Technicians reach a motor's plugs through an opening in a hollow aluminium mast. This part closes it between services. Positions are from the opening's centre, on the mast's flat face.

- Opening: 84 mm wide, 80 mm high, corner radius 8.
- The mast has four M4 threads round it, at 47 mm to each side and 45 mm up and down.
- The face is 125 mm wide, with the opening in its middle.
- A bracket plate lies on the same face from 53 mm above the centre upward. The cover must come off without disturbing it.
- It carries no load; it keeps fingers and loose leads apart.
- It stands in a dry indoor chamber and should match the painted mast.
- Yearly need: 30.

Nothing loads this cover, so a flat sheet is enough: 2 mm of 5052, laser-cut with its holes and painted like the mast. It needs no bends and no tooling.

It measures 104 × 100 mm and overlaps the opening by 10 mm on every side, which takes in the four threads. Its upper edge lies 50 mm above the centre, 3 mm short of the bracket plate, so it lifts straight off. At the sides it stays 10.5 mm inside the mast's edges.

The four holes are 4.5 mm for M4 screws, which leaves 2.75 mm of metal between hole and edge. The corners have a 5 mm radius, so a cover held in the hand has no sharp points.

CAD program (CadQuery, mm):

```python
"""Hatch cover."""

import cadquery as cq

CLEARANCE = {3: 3.4, 4: 4.5, 5: 5.5, 6: 6.6, 8: 9, 10: 11}
LID_T = 2
HATCH = (84, 80)
HATCH_LAP = 10

result = (
    cq.Workplane("XY")
    .rect(HATCH[0] + 2 * HATCH_LAP, HATCH[1] + 2 * HATCH_LAP)
    .extrude(LID_T)
    .edges("|Z")
    .fillet(5)
    # Clearance holes through what lies on the tapped face.
    .faces(">Z")
    .workplane(origin=(0, 0, LID_T))
    .rect(HATCH[0] + HATCH_LAP, HATCH[1] + HATCH_LAP, forConstruction=True)
    .vertices()
    .hole(CLEARANCE[4])
)
```
